This link joins a robot's shoulder to its elbow; 200 a year, in dust and oil mist.

Datum: shoulder axis, on the plane shared by both reducers' output faces. The link lies outboard, with 112 mm of room.

- Shoulder output: 222 mm diameter, sixteen M12 threads on 190 mm.
- Elbow output, 1,095 mm up: 170 mm, twelve M10 on 140 mm.
- Three cable clamps, 5 mm inboard, at heights 370, 560 and 750 mm and 22, 36 and 42 mm behind the axis line. Each takes two M8 screws, 68 mm apart.
- Stops: 44 mm buffers ending 23 mm inboard; the screw heads on them end 8 mm inboard, and the link must clear these. The link must strike them 175 mm above the shoulder axis, and 165 mm from the elbow axis, 45° down and back.

Peak torque is 9,300 N m at the shoulder (3,700 rated) and 3,300 N m at the elbow. Driven into the stops, that is 53 and 20 kN. Screws must be reachable from outboard.

Stiffness over 1,095 mm matters most, so I use a closed hollow beam in ductile iron. It is sand cast round one core and machined from both sides.

The beam has 8 mm walls and narrows to 178 × 92 mm. Even the full 9,300 N m gives only about 65 MPa there.

At each end a hub, 296 and 284 mm across, has a 5 mm recess that centres it on the output. The floor is 22 mm thick under the screw heads. Openings of 216 mm on the outboard side let a wrench reach them and let the core out. Six M5 threads round each opening take a cap.

Raised bosses carry the clamps, so only small spots are milled.

The stop lugs reach 40 mm inboard and overlap the buffers by 17 mm. The shoulder lug takes the hardest blow. With a 36 mm foot its root would see about 390 MPa at 53 kN and yield, as common ductile iron does at 250 to 320 MPa. So its foot is 44 mm across. That brings 53 kN down to about 200 MPa, which ductile iron bears, and 21 kN, the drive's rated torque, to about 80 MPa. The foot tapers to the lug's 34 mm just before the buffer begins, so that the travel stays.

The beam's own wall, only about 10 mm thick there, would be too weak under this lug as well. I make it 26 mm thick over a width of 100 mm, from the hub's floor up to 210 mm above the axis, so that the blow runs into the floor.

The part in CadQuery (millimetres):

```python
"""Lower arm. z runs up from the shoulder axis, x forward and -y outboard; the brief's datum plane lies at y = -190."""

import math
import cadquery as cq


def polar(radius, angle, a=0, b=0):
    return a + radius * math.cos(math.radians(angle)), b + radius * math.sin(math.radians(angle))


def ring_of(count, d, a=0, b=0):
    return [polar(d / 2, 180 / count + 360 * k / count, a, b) for k in range(count)]


def grid(across, along):
    return [(a, b) for a in across for b in along]


LOWER_ARM = 1095
STOCK, DRAFT = 3, 1.5  # on cast faces that are machined; degrees
PILOT_PLAY = 0.05
PITCH = {5: 0.8, 8: 1.25}
CLEAR = {10: 11, 12: 13.5}
TOOLING = 9  # holes by which castings and plates are screwed to the machine's table
REDUCER_2 = dict(output=222, screw=12, output_circle=190, count=16)
REDUCER_3 = dict(output=170, screw=10, output_circle=140, count=12)
REDUCER_OUT = 70
RECESS = 5
CASE_Y = -120
LUG_D = 34
LUG_2_RADIUS = 175
LUG_3_RADIUS = 165
LUG_3_ANGLE = 225
ARM_SEAT = CASE_Y - REDUCER_OUT
ARM_IN, ARM_OUT, ARM_PARTING, ARM_WALL, HUB_FLOOR = ARM_SEAT + RECESS, -292, -238, 8, ARM_SEAT - 22
HUB_D = 296
HEAD_D = 284
ARM_OPENING = 216
BEAM = [(60, -118, 118, -284, -192), (200, -124, 114, -287, -190), (400, -132, 90, -287, -192), (620, -136, 56, -286, -196),
        (800, -132, 46, -286, -194), (930, -122, 58, -286, -192), (1040, -106, 88, -284, -192)]
BEAM_ROOM = [(100, -82, 82, -275, -218), *((z, x0 + ARM_WALL, x1 - ARM_WALL, y0 + ARM_WALL, y1 - ARM_WALL) for z, x0, x1, y0, y1 in BEAM[1:5]),
             (910, -114, 46, -278, -202), (1005, -76, 56, -275, -218)]
LUGS, LUG_END = [(0, LUG_2_RADIUS), polar(LUG_3_RADIUS, LUG_3_ANGLE, 0, LOWER_ARM)], -150
CLAMPS, CLAMP_HALF = [(-22, 370), (-36, 560), (-42, 750)], 34
CLAMP_SPOTS = [(x + side * CLAMP_HALF, z) for x, z in CLAMPS for side in (-1, 1)]
CARRIER_2_SPOTS = ring_of(REDUCER_2["count"], REDUCER_2["output_circle"])
CARRIER_3_SPOTS = ring_of(REDUCER_3["count"], REDUCER_3["output_circle"], 0, LOWER_ARM)
CAP_SPOTS = ring_of(6, 238)
ARM_CAP_SPOTS = [(x, z + level) for level in (0, LOWER_ARM) for x, z in CAP_SPOTS]
TOOLING_SPOTS = grid((-80, 40), (230, 290)) + grid((-90, 5), (830, 890))


def cone(r0, r1, y0, y1, x=0, z=0):
    """A cone along y, of radius r0 at y0 and r1 at y1."""
    return cq.Solid.makeCone(r0, r1, abs(y1 - y0), cq.Vector(x, y0, z), cq.Vector(0, math.copysign(1, y1 - y0), 0))


def drafted(d, y0, y1, x=0, z=0, draft=DRAFT):
    """A round boss from y0 to y1 that narrows by its draft."""
    return cone(d / 2, d / 2 - abs(y1 - y0) * math.tan(math.radians(draft)), y0, y1, x, z)


def drill(level, spots, d, depth):
    """Cylinders that start at y = level and run outboard, or inboard where the depth is negative."""
    return cq.Workplane("XZ", origin=(0, level, 0)).pushPoints(spots).circle(d / 2).extrude(depth)


def flow(rows, step):
    """Rows of numbers at even steps, closer at the ends, on curves that pass through the given ones and never overshoot them."""
    spans = [max(abs(v - u) for u, v in zip(a, b)) for a, b in zip(rows, rows[1:])]
    rates = [[(v - u) / h for u, v in zip(a, b)] for a, b, h in zip(rows, rows[1:], spans)]
    slopes = [rates[0], *([2 * p * q / (p + q) if p * q > 0 else 0 for p, q in zip(a, b)] for a, b in zip(rates, rates[1:])), rates[-1]]
    starts, out = [sum(spans[:k]) for k in range(len(rows))], []
    length = starts[-1]
    count = 2 * int(length / step / 2) + 1
    for i in (0, 0.3, *range(1, count), count - 0.3, count):
        s = length * i / count
        k = max(j for j in range(len(spans)) if starts[j] <= s)
        t, h = (s - starts[k]) / spans[k], spans[k]
        out.append([(1 + 2 * t) * (1 - t) ** 2 * a + t * (1 - t) ** 2 * h * p + t * t * (3 - 2 * t) * b + t * t * (t - 1) * h * q
                    for a, b, p, q in zip(rows[k], rows[k + 1], slopes[k], slopes[k + 1])])
    return out


def beam(rows, round_by):
    """A smooth beam along z through rows (z, x0, x1, y0, y1); its sides lean in from the parting."""
    def section(z, x0, x1, y0, y1):
        edges = []
        for y in (y0, y1):
            way, lean = math.copysign(1, y - ARM_PARTING), 0.06 * abs(y - ARM_PARTING)
            foot, knee, top = ([cq.Vector(x + k * inset, level, z) for x, k in ((x0, 1), (x1, -1))]
                               for inset, level in ((0, ARM_PARTING), (lean * (1 - round_by / abs(y - ARM_PARTING)), y - way * round_by), (lean + 1.4 * round_by, y)))
            corner = [cq.Vector(x0 + lean, y, z), cq.Vector(x1 - lean, y, z)]
            edges += [cq.Edge.makeLine(foot[k], knee[k]) for k in (0, 1)]
            edges += [cq.Edge.makeBezier([knee[k], corner[k], top[k]]) for k in (0, 1)]
            edges.append(cq.Edge.makeLine(*top))
        return cq.Wire.assembleEdges(edges)

    return cq.Workplane(obj=cq.Solid.makeLoft([section(*row) for row in flow(rows, 110)]))


def arm_pattern():
    pattern = beam(BEAM, 26)
    for d, z in ((HUB_D, 0), (HEAD_D, LOWER_ARM)):
        pattern = pattern.union(drafted(d, ARM_PARTING, ARM_IN + STOCK, 0, z))
        pattern = pattern.union(drafted(d, ARM_PARTING, ARM_OUT - STOCK, 0, z))
    pattern = (
        pattern
        .union(drafted(LUG_D + 2, -200, LUG_END, *LUGS[0]))
        # the shoulder lug's foot: 44 across at the beam's face, and gone before the buffer begins
        .union(cone(24.5, LUG_D / 2, -200, -170, *LUGS[0]))
        .union(drafted(LUG_D + 4, ARM_PARTING, LUG_END, *LUGS[1]))
        .union(drafted(LUG_D + 4, ARM_PARTING, ARM_PARTING - 30, *LUGS[1]))
    )
    for spot in CLAMP_SPOTS:
        pattern = pattern.union(drafted(30, -202, ARM_IN + STOCK, *spot, draft=3))
    return pattern


def arm_core():
    core = beam(BEAM_ROOM, 19)
    for z, hub, window in ((0, HUB_D, 120), (LOWER_ARM, HEAD_D, 90)):
        core = (
            core
            .union(drafted(hub - 22, HUB_FLOOR - STOCK, ARM_OUT + 12, 0, z))
            .union(drafted(ARM_OPENING, ARM_OUT + 15, ARM_OUT - 40, 0, z))
            .union(drafted(window, HUB_FLOOR - 10, HUB_FLOOR + 60, 0, z))
        )
    # The core is cut back here, which leaves a wall of 26 under the shoulder lug
    wall = (
        cq.Workplane("XZ", origin=(0, ARM_SEAT, 158))
        .placeSketch(cq.Sketch().rect(102, 106).vertices().fillet(15))
        .extrude(26, taper=DRAFT)
    )
    return core.cut(wall)


arm = arm_pattern().cut(arm_core())

# Inboard side
arm = arm.cut(drill(-186, TOOLING_SPOTS, TOOLING, 105))
for d, z in ((HUB_D, 0), (HEAD_D, LOWER_ARM)):
    arm = arm.cut(drill(ARM_IN, [(0, z)], d + 2, -5))
for reducer, z in ((REDUCER_2, 0), (REDUCER_3, LOWER_ARM)):
    seat_d = reducer["output"] + PILOT_PLAY
    arm = arm.cut(drill(ARM_IN, [(0, z)], seat_d, RECESS))
    arm = arm.cut(cone(seat_d / 2, seat_d / 2 + 1, ARM_IN - 1, ARM_IN, 0, z))  # lead: chamfer of a seat
arm = (
    arm
    .cut(drill(ARM_SEAT, CARRIER_2_SPOTS, CLEAR[REDUCER_2["screw"]], 28))
    .cut(drill(ARM_SEAT, CARRIER_3_SPOTS, CLEAR[REDUCER_3["screw"]], 28))
    .cut(drill(ARM_IN + 4, CLAMP_SPOTS, 34, 4))
    .cut(drill(ARM_IN, CLAMP_SPOTS, 8, 22))
    .cut(drill(ARM_IN, CLAMP_SPOTS, 8 - PITCH[8], 22 + 2 * PITCH[8]))
)

# Outboard side
for d, z in ((HUB_D, 0), (HEAD_D, LOWER_ARM)):
    arm = arm.cut(drill(ARM_OUT, [(0, z)], d + 2, 5))
arm = (
    arm
    .cut(drill(HUB_FLOOR - 4, CARRIER_2_SPOTS + CARRIER_3_SPOTS, 20, -4))
    .cut(drill(ARM_OUT, ARM_CAP_SPOTS, 5, -15))
    .cut(drill(ARM_OUT, ARM_CAP_SPOTS, 5 - PITCH[5], -(15 + 2 * PITCH[5])))
)

result = arm
```
